In the universal joints of a simulator's legs, the rollers of a needle bearing (16 mm inside, 22 mm wide) run directly on this sleeve. It sits on a shoulder screw with an 11.97 mm shank, between two fork ears 37 mm apart, and the screw's nut clamps the ears on to it with about 20 kN. Also between the ears are the swivel's head, 30.7 ±0.01 mm wide, and two bronze washers, 2.95 to 3 mm thick, which must keep at least 0.2 mm of end play after tightening. The joint carries up to 4 kN while it rocks, greased and indoors. Twelve go into each machine, 480 a year.

Rollers on a bare sleeve need a hard, true surface, so this is 100Cr6, turned, hardened to 60 HRC and then ground on the outside, in the bore and on both ends.

The outside is 16 mm to suit the bearing. The 12.02 mm bore slides over the screw with 0.05 mm of play.

Length matters most. At 36.96 mm the sleeve slips between the ears with 0.04 mm to spare, and the nut then closes that gap. The clamp load shortens it: 20 kN on 87.6 mm² is 228 MPa, or 0.04 mm over its length. The head and washers take up 36.7 mm, which leaves 0.22 mm of nominal end play. Both ends are therefore ground to a length of 36.96 ±0.01 mm: the shortest sleeve, with the widest head and the thickest washers, still leaves 36.95 - 0.04 - 30.71 - 6.00 = 0.20 mm. Edges are broken by 0.3 mm so that the sleeve enters the bearing without scraping the rollers.

The model, in CadQuery:

```python
"""Hinge race."""

import cadquery as cq

NEEDLE_BORE = 16
PIN_D = 12
FORK_IN = 18.5
RACE_BORE, RACE_HALF = PIN_D + 0.02, FORK_IN - 0.02  # the needles' inner raceway, 60 HRC; its outside is ground to h5

result = (
    cq.Workplane("XY")
    .workplane(offset=-RACE_HALF)
    .circle(NEEDLE_BORE / 2)
    .extrude(2 * RACE_HALF)
    .faces("<Z or >Z")
    .edges()
    .chamfer(0.3)
    .cut(cq.Workplane("XY").circle(RACE_BORE / 2).extrude(RACE_HALF, both=True))
)
```
